Please design the bracket that holds a spray pump under the sloping face of a drone's tank; two per machine, 200 a year.

Take x along the pump, y up the slope and z off it, with z 0 on the two tank bosses. These are 20 mm across, with M5 threads at (−20, 0) and (50, 0). The pump's axis runs at y 0, z 40. Its motor is 62 mm across and its head, from x 14 to 58, 66 mm. Its mounting pad faces up the slope at y 40, with M5 threads at x −20 and 8, z 40. Two outlets, 9 mm thick, leave the head at x 36 and 50, z 40, and run past the pad to y 48, where hoses push on. The pump weighs 0.63 kg and sees 2 g on landing. Spray and fertiliser wet everything here.

The bosses and the pump's pad face at right angles, so one bend joins them. The bracket is an angle of 2 mm 5052-H32, lasered, bent to an inner radius of 2 mm and anodised against fertiliser.

The foot is 98 x 58 mm and covers both bosses. Between it and the pump head 5 mm remain, enough for M5 button heads 2.75 mm high; the foot is therefore screwed on before the pump. The wall rises to z 54, with its face at y 40 against the pad and two 5.5 mm holes at z 40.

Beyond about x 20 the wall is cut down to 14 mm, so the outlets and their hoses pass freely. What remains is about 54 mm wide. At 2 g the pump pulls with 12.4 N. Its axis is 49 mm from the foot of the cut, which gives at most 12.4 x 49 / 36 = 17 MPa there. The low strip left along the bend stiffens the foot.

CAD program (build123d, mm):

```python
"""Pump bracket. x along the pump, y up the tank's slope, z off it."""

from build123d import *

CLEAR = {3: 3.4, 4: 4.5, 5: 5.5, 6: 6.6, 8: 9}  # clearance holes, ISO 273
SMALL_BOSS = (20, 10)
PUMP_OFF = 50
PUMP_SCREWS_X = (-20, 8)
PUMP_BOSSES = [(-20, 0), (50, 0)]
BRACKET_T = 2


def outline(points, radius=0, inset=0):
    """A polygon, drawn in by inset, with round corners."""
    with BuildSketch() as sketch:
        Polygon(*(points if sum(a[0] * b[1] - a[1] * b[0] for a, b in zip(points, [*points[1:], points[0]])) > 0 else points[::-1]), align=None)
        if inset:
            offset(amount=-inset, kind=Kind.INTERSECTION)
        if radius:
            fillet(sketch.vertices(), radius)
    return sketch.sketch


def bore(d, start, way, depth):
    return Solid.make_cylinder(d / 2, depth, Plane(start, z_dir=way))


def cut(*shapes):
    add(list(shapes), mode=Mode.SUBTRACT)


def holes(d, spots, low, high):
    cut(*(bore(d, (x, y, low), (0, 0, 1), high - low) for x, y in spots))


def folded(points, t, radius):
    """The section of bent sheet: points are the corners of one face, the metal lies on their left."""
    line = [Vector(p) for p in points]
    ways = [(b - a).normalized() for a, b in zip(line, line[1:])]
    lefts = [Vector(-w.Y, w.X) for w in (ways[0], *ways, ways[-1])]
    other = [p + (a + b) * (t / (1 + a.dot(b))) for p, a, b in zip(line, lefts, lefts[1:])]
    with BuildSketch() as sketch:
        add(outline([(p.X, p.Y) for p in line + other[::-1]]))
        for p, q, a, b in zip(line[1:], other[1:], ways, ways[1:]):
            inner, outer = (q, p) if a.cross(b).Z > 0 else (p, q)
            fillet(sketch.vertices().sort_by_distance(inner)[0], radius)
            fillet(sketch.vertices().sort_by_distance(outer)[0], radius + t)
    return sketch.sketch


PUMP_WALL_Y = 42

with BuildPart() as part:
    extrude(Plane.YZ.offset(-34) * folded([(-16, 0), (PUMP_WALL_Y, 0), (PUMP_WALL_Y, PUMP_OFF + 4)], BRACKET_T, BRACKET_T), 98, dir=(1, 0, 0))
    extrude(Plane.XZ.offset(-PUMP_WALL_Y) * outline([(64, 14), (22, 14), (18, PUMP_OFF + 4), (64, PUMP_OFF + 4)]), BRACKET_T, dir=(0, -1, 0), mode=Mode.SUBTRACT)
    holes(CLEAR[5], PUMP_BOSSES, 0, BRACKET_T)
    cut(*(bore(CLEAR[5], (x, PUMP_WALL_Y, PUMP_OFF - SMALL_BOSS[1]), (0, -1, 0), BRACKET_T) for x in PUMP_SCREWS_X))

result = part.part
```
